The green beacon of our driverless truck needs a bracket beside the plastic sensor hood, 2.2 m up, where people can see it from behind.

Origin: the rear one of the two M5 screws that fix the hood's crown on the right side. The other screw is 65 mm ahead of it. Both can be longer if you need it. The crown is flat around them.

The beacon's axis should be 120 mm behind and 110 mm to the right of the origin. There it clears the hood, whose side wall is about 73 mm to the right. It weighs 90 g, is 60 mm across, and has a 22 mm threaded barrel that reaches 30 mm down, with a 27 mm nut. Its lead hangs down and enters the hood's wall.

Allow for a knock of 100 N at the beacon. Indoors; one per truck, 200 a year.

Crown and beacon can share one level, so a flat plate does the job without a bend. I laser-cut it from 5 mm S235 and paint it.

It lies on the crown under the two hood screws, through 5.5 mm holes. Two screws 65 mm apart keep it from swinging, and the crown gets no extra holes. From there it runs out diagonally, 163 mm from the rear screw to the beacon. The hole there is 22.5 mm, and barrel and nut hang free outside the hood's wall.

The knock sets the section. Where the arm leaves the screws it is about 58 mm wide: 100 N x 150 mm on 58 x 5² / 6 = 242 mm³ gives 62 MPa, well below the steel's 235.

The outer end is rounded with 28 mm, so no sharp corner stands out beside the beacon. The inner corner has a 30 mm radius, which adds width where the bending is greatest.

The model, in FreeCAD:

```python
"""Beacon arm, in the truck's own frame: x points ahead, y to the left, z up from the hood's crown.

The brief's origin, the rear hood screw, lies at x = -310, y = -90."""

import math
import FreeCAD as App
import Part
from FreeCAD import Vector

CLEAR = {3: 3.4, 4: 4.5, 5: 5.5, 6: 6.6, 8: 9, 10: 11, 12: 13.5, 16: 17.5}
PANEL_HOLE = 22.5
HEAD_SCREWS_X, HEAD_SCREW_Y = (-310, -245), 90
BEACON_AT = (-430, -200)
BEACON_ARM_T = 5


def outline(*corners):
    """A face through corners (u, v, radius), each of them rounded."""
    points = [Vector(u, v, 0) for u, v, r in corners]
    arcs = []
    for i, (u, v, r) in enumerate(corners):
        corner = points[i]
        back = (points[i - 1] - corner).normalize()
        ahead = (points[(i + 1) % len(points)] - corner).normalize()
        half = back.getAngle(ahead) / 2
        setback = r / math.tan(half)
        middle = corner + (back + ahead).normalize() * (r / math.sin(half) - r)
        arcs.append(Part.Arc(corner + back * setback, middle, corner + ahead * setback).toShape())
    edges = []
    for i, arc in enumerate(arcs):
        following = arcs[(i + 1) % len(arcs)]
        start, end = arc.valueAt(arc.LastParameter), following.valueAt(following.FirstParameter)
        edges += [arc, Part.LineSegment(start, end).toShape()]
    return Part.Face(Part.Wire(edges))


def holes(places, d):
    return [Part.makeCylinder(d / 2, BEACON_ARM_T + 2, Vector(u, v, -1)) for u, v in places]


def make_beacon_arm():
    (x, y), (x0, x1), y0 = BEACON_AT, HEAD_SCREWS_X, -HEAD_SCREW_Y
    profile = outline(
        (x1 + 12, y0 + 12, 10),
        (x0 - 30, y0 + 12, 20),
        (x - 55, y + 5, 28),
        (x + 5, y - 55, 28),
        (x0 + 10, y0 - 30, 30),
        (x1 + 12, y0 - 14, 10),
    )
    part = profile.extrude(Vector(0, 0, BEACON_ARM_T))
    screws = holes([(u, y0) for u in HEAD_SCREWS_X], CLEAR[5])
    beacon = holes([BEACON_AT], PANEL_HOLE)
    return part.cut(screws + beacon)


result = make_beacon_arm()
Part.show(result)
```
